Background: two ducted fans push a hanging facade robot toward the wall. This part is the duct round one impeller.

Requirements, measured from the fan's axis and the middle of the duct's length:

- The impeller sweeps 536 mm in diameter.
- A flat foot, 6 mm thick and 120 mm high, closes one side of the duct; its outer face is 287 mm from the axis. The foot carries motor and duct.
- A wire guard sits in each end, its outermost wire 111 mm from the middle. Each guard has six tabs with M4 nuts, at 30°, 90° and so on from the foot, 93 mm from the middle. The tabs' outer faces are 287.9 mm from the axis.
- A rod ring will stiffen each end from outside.
- Rain, paint mist and washing.
- 60 a year.

A rolled strip suits 60 ducts a year, because it needs no form tool. The blank is 304 sheet, 2 mm thick, about 1,695 × 224 mm, with all its holes cut by laser while flat. It is then rolled to 580 mm outside diameter.

The ring stays open by 120 mm at the inside, where the foot is welded in. That gives the fan a flat seat and saves a separate closing seam.

The length of 224 mm puts the ends 1 mm beyond the guards' outermost wire, so the guards sit inside the duct. Twelve 4.5 mm holes take the guard screws from outside.

The bore of 576 mm follows the guard tabs. It leaves 20 mm round the impeller, or 13 mm at the foot, which costs some thrust but tolerates an out-of-round rolled drum. The sheet can stay at 2 mm because the foot carries the motor and rings stiffen both ends.

The part in CadQuery (millimetres):

```python
"""Fan drum."""

import math
import cadquery as cq

FAN_R = 290
FAN_L = 224
FAN_T = 2
FOOT_W = 120
GUARD_SCREW_Y = 93
SPOKES = 6
CLEAR = {3: 3.4, 4: 4.5, 5: 5.5, 6: 6.6, 8: 9, 10: 11, 12: 13, 16: 17.5}

SPOKE_ANGLES = [30 + k * 360 / SPOKES for k in range(SPOKES)]

gap = math.asin(FOOT_W / 2 / (FAN_R - FAN_T))
wedge = (
    cq.Workplane("XZ")
    .polyline([(0, 0), *((2 * FAN_R * math.cos(gap), s * 2 * FAN_R * math.sin(gap)) for s in (-1, 1))])
    .close()
    .extrude(FAN_L, both=True)
)
drum = (
    cq.Workplane("XZ")
    .circle(FAN_R)
    .circle(FAN_R - FAN_T)
    .extrude(FAN_L / 2, both=True)
    .cut(wedge)
)

screws = (
    cq.Workplane("YZ", origin=(FAN_R - 2 * FAN_T, 0, 0))
    .pushPoints([(s * GUARD_SCREW_Y, 0) for s in (-1, 1)])
    .circle(CLEAR[4] / 2)
    .extrude(3 * FAN_T)
)
for a in SPOKE_ANGLES:
    drum = drum.cut(screws.rotate((0, 0, 0), (0, 1, 0), a))

result = drum
```
